A DN500 vacuum gate valve has a flat case, 560 mm wide outside and 112 mm deep inside, and we need 100 walls a year to close its front and back. Measured from the port centre, each wall meets 12.7 mm edge walls at its sides, an end wall whose underside is 291 mm below and a top flange 764 mm above; a port flange puts a 524 mm spigot through it and a 610 mm disc against its outside, and three ribs cross the outside 331, 482 and 633 mm above. The wall holds 1 bar against 1e-9 mbar, is baked at 150 °C, and at the back takes 8.3 kN on each of four 22 mm pads, 251 mm to either side, 115 mm below and 129 mm above the centre.

Atmosphere bends this wall inward. Spanning the full 534.6 mm between edge walls, 9.53 mm plate would reach 0.1013 × 534.6² / (2 × 9.53²) = 159 MPa. With ribs 151 mm apart the same sum gives 13 MPa, so stock plate of that thickness is enough.

I laser cut it from 304L, a low-carbon grade suited to welding. No seal bears on the wall, so it needs no machined face.

The port hole is 524.4 mm, which leaves 0.2 mm all round the spigot: play enough for a cut edge, and a gap small enough to weld. The hole's edge stays 5.1 mm inside the edge wall's inner face, so a strip of plate separates the two seams.

At the back, the four pads land just outside the hole, where the flange's disc lies behind the plate. The wall is therefore squeezed there, not bent, at 8,300 / 380 = 22 MPa.

The part in CadQuery (millimetres):

```python
"""Broad wall."""

import cadquery as cq

FLANGE_D = 610
SPIGOT_D = 524
SPIGOT_PLAY = 0.4
PORT_Z = FLANGE_D / 2
CASE_W, CASE_Z, JOINT_Z = 560, 14, 1091
WALL_T = 9.53
TOP_T = 22
WALL_H = JOINT_Z - TOP_T - CASE_Z

result = (
    cq.Workplane("XY")
    .moveTo(0, CASE_Z - PORT_Z + WALL_H / 2)
    .rect(CASE_W, WALL_H)
    .moveTo(0, 0)
    .circle((SPIGOT_D + SPIGOT_PLAY) / 2)
    .extrude(WALL_T)
)
```
